Eight keys pass through the control bezel of a laboratory centrifuge. Behind the bezel a seal must keep spills out and hold the keys against their switches without a rattle. One seal serves all eight; 800 a year.

Datum, mm: keypad centre, on the flat seat behind the bezel; x to the right and y up the panel, seen from the front.

- Seat: 113 × 43.6.
- Keys of 12 × 10 with round ends: x −48 and −16, each at y −12.8, 0 and 12.8; one more at (16, −12.8). Round key of 14 at (48, 12.8).
- Each key has a flange 1 wider all round. At rest it lies 0.7 from the seat, and a press moves it 0.25 further away.
- A switch trips at 2.6 N; the seal alone must not trip it.
- Miss the screw bosses: 6.1 across at (±32, ±19), 8.5 across at (59, −7.5).

The seal has to fill a gap that changes from 0.7 to 0.95 mm whenever a key is pressed. Closed-cell foam 1 mm thick does that only while new: it is squeezed by 30% at rest and still touches the flange at full travel, by 0.05 mm. Once the foam has lost a sixth of its 0.3 mm squeeze to set, as most does in time, the flange parts from it there, and for that moment a spill can pass along the shank. As drawn, the seal misses that need. Closed cells do not soak up a spill.

The foam must also be soft. Under the round key's flange it covers π × (8² − 7²) = 47 mm², so at 2.6 / 47 = 0.055 MPa it would trip the switch by itself. The grade has to stay below that when squeezed.

I cut it by laser from self-adhesive sheet, in one piece, so all eight openings are placed together. As drawn they have the keys' own size and touch the shanks without gripping them. They must be cut 0.5 mm smaller, 11.5 × 9.5 and 13.5 mm, so that the stretched foam seals on the shanks even where the flange parts from it.

The outline is 116 × 45.6 mm, which keeps 3 mm of foam outside the round key. Open notches 7 mm wide pass the four board bosses, and one of 5 mm radius passes the larger boss.

The part in CadQuery (millimetres):

```python
"""Key seal, seen from the bezel's front. The adhesive face, on the seat, is z = 1; the keys' flanges press on z = 0."""

import math
import cadquery as cq

KEYS_X, KEY_COLUMN, KEY_ROW, KEY_MID = 104, 32, 12.8, -38.5
KEY = (12, 10)
RUN_KEY = (14, 14)
KEY_SPOTS = [((c - 1.5) * KEY_COLUMN, r * KEY_ROW) for c, r in [(0, 1), (0, 0), (0, -1), (1, 1), (1, 0), (1, -1), (2, -1), (3, 1)]]
KEY_PAD = (3 * KEY_COLUMN + 17, 2 * KEY_ROW + 18)
KEY_FOAM = 1
KEY_BOARD_HOLES = [(x * KEY_COLUMN, y * 19) for x in (-1, 1) for y in (-1, 1)]
TAB_HOLES = [(x, y) for x in (-163, 163) for y in (-46, -6)]


result = (
    cq.Workplane("XY")
    .box(KEY_PAD[0] + 3, KEY_PAD[1] + 2, KEY_FOAM, centered=(True, True, False))
    .edges("|Z")
    .fillet(2)
    .pushPoints([(x - KEYS_X, y - KEY_MID) for x, y in TAB_HOLES])
    .circle(5)
    .cutBlind(KEY_FOAM)
    .pushPoints(KEY_SPOTS[:-1])
    .slot2D(*KEY)
    .cutBlind(KEY_FOAM)
    .pushPoints(KEY_SPOTS[-1:])
    .circle(RUN_KEY[0] / 2)
    .cutBlind(KEY_FOAM)
    .pushPoints([(x, math.copysign(abs(y) + 3, y)) for x, y in KEY_BOARD_HOLES])
    .slot2D(6 + 7, 7, 90)
    .cutBlind(KEY_FOAM)
)
```
